On a drone's roof stands a housing for infrared obstacle sensors that look forward, back and to both sides. This part is its body, between roof and cap.

Datum: the housing's axis at the roof; x left, y rearward, z up, in mm.
- Roof: 0.95 thick, screw holes at (6, -5.6) and (-6, 5.6), cable hole 9.25 across at (4.5, 4.5). The cable's plug needs a 6.5 mm passage.
- Sensor board: 32.6 across, cut flat 14.9 ahead of the axis, underside at z 14.2, screw holes above those in the roof. All screws are 1.7 × 5 thread-formers.
- Soft light tunnels, 3.6 × 2.6, press on the inside at radius 17.2 (15.6 in front), centred at z 16.3.
- Cap: 36.4 across at z 22, with a 34.2 spigot that has a 15 mm gap in front.
- A front window, 13.4 × 9 × 1, is centred at z 15.6.
- Infrared light must get out and back on all sides; the eye should see only black.
- Outdoors, knocks in a bag; 100,000 a year.

Rather than cut four windows, I let the wall itself be the window: polycarbonate dyed black to the eye but clear to infrared, 1 mm thick. Only the front has a separate pane. It sits in a flat recess, and a 3.6 × 2.6 hole behind it lets the front beam pass one layer, as on the other sides.

The drum is 36.4 mm across, to match the cap, over a 25 mm square foot. As the inside only gets wider upward, one core draws out at the top. A slide forms the recess and its hole.

Two posts rise from the floor to the board. Each takes a screw at both ends, one through the roof from below and one through the board from above. So two posts do the work of four, and 14.2 mm is long enough for two 6.4 mm pilot holes.

Round the cable hole a 9 mm spigot enters the roof and locates the drum; its 6.8 mm bore passes the plug.

CAD program (CadQuery, mm):

```python
"""Turret drum."""

import math
import cadquery as cq

WALL = 1.05  # the spigot's reach below the roof's top
THIN = 1.0  # the housing's wall
DRAFT, SLIGHT = 1.0, 0.6
PILOT_D = 1.35
CLEAR_D = 2.0
BOSS_D = 3.8
TURRET_D = 36.4
TURRET_H = 22.0
TURRET_FOOT, TURRET_FOOT_R, TURRET_FOOT_H, DRUM_Z = 25.0, 6.0, 5.5, 9.0
TURRET_PANE, TURRET_PANE_Z, TURRET_FLAT = (13.4, 9.0), 15.6, 16.6
TURRET_EAR = (11.0, 1.0, 1.2)  # long, proud of the foot, above the roof
TURRET_POSTS = [(6.0, -5.6), (-6.0, 5.6)]
TURRET_BOARD_Z = 14.2
TURRET_BOARD_T = 0.8
TURRET_CABLE = (4.5, 4.5)
LIGHT_TUNNEL = (3.6, 2.6)
TURRET_SPIGOT, TURRET_HOLE = 9.0, 6.8  # the hole passes the cable's plug


def oblong(w, h, r):
    return cq.Sketch().rect(w, h).vertices().fillet(r)


def flared(on, w, h, r, high, draft):
    """A rounded block on a workplane, widening by the draft."""
    grow = high * math.tan(math.radians(draft))
    far = oblong(w + 2 * grow, h + 2 * grow, r + grow).moved(cq.Location((0, 0, high)))
    return on.placeSketch(oblong(w, h, r), far).loft(ruled=True)


def peg(x, y, z0, z1, d, draft):
    """Round, d across at z0, narrowing toward z1 by the draft."""
    high = abs(z1 - z0)
    return cq.Solid.makeCone(
        d / 2,
        d / 2 - high * math.tan(math.radians(draft)),
        high,
        cq.Vector(x, y, z0),
        cq.Vector(0, 0, math.copysign(1, z1 - z0)),
    )


def pilot(x, y, z, deep):
    """The pilot hole of a thread-forming screw, with its lead-in; deep is negative downward."""
    way = math.copysign(1, deep)
    return [
        peg(x, y, z, z + deep, PILOT_D + 0.05, SLIGHT),
        peg(x, y, z - 0.1 * way, z + 0.3 * way, CLEAR_D, 40),
    ]


def turret_form(inset=0.0):
    side = TURRET_FOOT - 2 * inset
    foot = flared(
        cq.Workplane("XY", origin=(0, 0, inset)),
        side, side, TURRET_FOOT_R - inset, DRUM_Z + 0.5 - inset, 1.5,
    )
    r = TURRET_D / 2 - inset
    drum = (
        cq.Workplane("XZ")
        .polyline([
            (0, TURRET_FOOT_H + inset),
            (11.5 - 0.4 * inset, TURRET_FOOT_H + inset),
            (r - 0.9 + 0.3 * inset, DRUM_Z + 0.8 * inset),
            (r - 0.25, DRUM_Z + 1.6 + 0.3 * inset),
            (r, TURRET_H),
            (0, TURRET_H),
        ])
        .close()
        .revolve(360, (0, 0, 0), (0, 1, 0))
    )
    flat = (0, inset - TURRET_FLAT, TURRET_PANE_Z)
    if inset:
        front = cq.Plane(origin=flat, xDir=(1, 0, 0), normal=(0, -1, -0.015))
        recess = cq.Workplane(front).rect(400, 400).extrude(200)
    else:
        recess = flared(
            cq.Workplane("XZ", origin=flat),
            TURRET_PANE[0] + 0.2, TURRET_PANE[1] + 0.2, 0.6, 4, 3,
        )
    return foot.union(drum.cut(recess))


def turret_eye():
    z = TURRET_BOARD_Z + TURRET_BOARD_T + LIGHT_TUNNEL[1] / 2
    return (
        cq.Workplane("XZ", origin=(0, -(TURRET_FLAT - THIN - 0.2), z))
        .placeSketch(oblong(*LIGHT_TUNNEL, 0.5))
        .extrude(THIN + 1.2)
    )


def make_turret_drum():
    long, proud, low = TURRET_EAR
    ears = flared(
        cq.Workplane("XY", origin=(0, 0, low)),
        TURRET_FOOT + 2 * proud, long, 0.8, DRUM_Z - low, 1.5,
    )
    drum = turret_form().union(ears).cut(turret_form(THIN))

    # posts for the board and the screws, and the spigot in the roof
    for x, y in TURRET_POSTS:
        drum = drum.union(cq.Workplane(obj=peg(x, y, TURRET_BOARD_Z, 0.5, BOSS_D - 0.2, -SLIGHT)))
    drum = drum.union(cq.Workplane(obj=peg(*TURRET_CABLE, 0.5, -WALL, TURRET_SPIGOT, DRAFT)))
    drum = drum.cut(cq.Workplane("XY", origin=(*TURRET_CABLE, -2)).circle(TURRET_HOLE / 2).extrude(4))
    drum = drum.cut(cq.Workplane("XY", origin=(-4.2, -4.2, -1)).placeSketch(oblong(11, 11, 3)).extrude(3))

    for x, y in TURRET_POSTS:
        for hole in (*pilot(x, y, 0, 6.4), *pilot(x, y, TURRET_BOARD_Z, -6.4)):
            drum = drum.cut(cq.Workplane(obj=hole))
    return drum.cut(turret_eye())


result = make_turret_drum()
```
